A robot's battery lid meets a fixed deck panel along a stepped seam, and rain must not get through. This gasket seals the seam from below.

Datum: the centreline, at the front edge of the panel's tongue; y runs rearward.

- The panel's edge runs across the tongue's front from x −112 to +112 at y 0. It goes back along both sides to y 89, then outward to the hull sides at x ±166. Its corners are rounded by 3 mm.
- Under the seam lies a flat ledge that reaches 13 mm ahead of the panel's edge.
- The closed lid's underside stands 3 mm above the ledge, and its edge stops 1 mm short of the panel.
- The lid is opened often, by hand latches.
- One per robot, 30 a year.

The lid is opened often and closed by hand, so the seal must be soft: closed-cell EPDM foam, not solid rubber. Open cells would let the rain soak through, and neoprene or PVC foam would give off hydrogen chloride under the laser. The foam is 4.5 mm thick in a 3 mm gap, a squeeze of a third, which leaves some in hand for a lid that isn't quite flat.

The band follows the panel's edge from 2 to 12 mm ahead of it. The lid's own edge is 1 mm from the panel, so the lid covers the whole 10 mm width, and 1 mm of ledge is left ahead of it. The ends run out to the hull sides at x ±166.

I cut it in one piece from sheet by laser. Strips would need butt joints at four corners, each a possible leak, and a punching die isn't worth having for 30 a year.

The part in CadQuery (millimetres):

```python
"""Sill gasket. The origin lies on the ledge, on the centreline, 5 mm behind the front edge of the panel's tongue; y runs rearward and z up."""

import cadquery as cq

SKIN = 2  # covers and boxes
HULL_X = 172
SIDE_T = 6
INNER_X = HULL_X - SIDE_T
GAP = 1
LID_REAR = 83
DECK_T = 5
TONGUE_X = 112
TONGUE_Y = -5


def lid_seam(ahead, behind, x):
    """A band that follows the seam between nose lid and boot panel, from so far ahead of the panel's edge to so far behind it."""
    def line(d):
        half = [(TONGUE_X + d, TONGUE_Y - d), (TONGUE_X + d, LID_REAR + GAP - d), (x, LID_REAR + GAP - d)]
        return [*[(-c[0], c[1]) for c in half[::-1]], *half]
    return cq.Workplane("XY").polyline([*line(ahead), *line(-behind)[::-1]]).close()


gasket = (
    lid_seam(12, -2, INNER_X)
    .extrude(1.5 * (DECK_T - SKIN))
    # every corner but those at the band's two ends
    .edges("|Z")
    .filter(lambda e: abs(e.Center().x) < INNER_X - 1)
    .fillet(3)
)

result = gasket
```
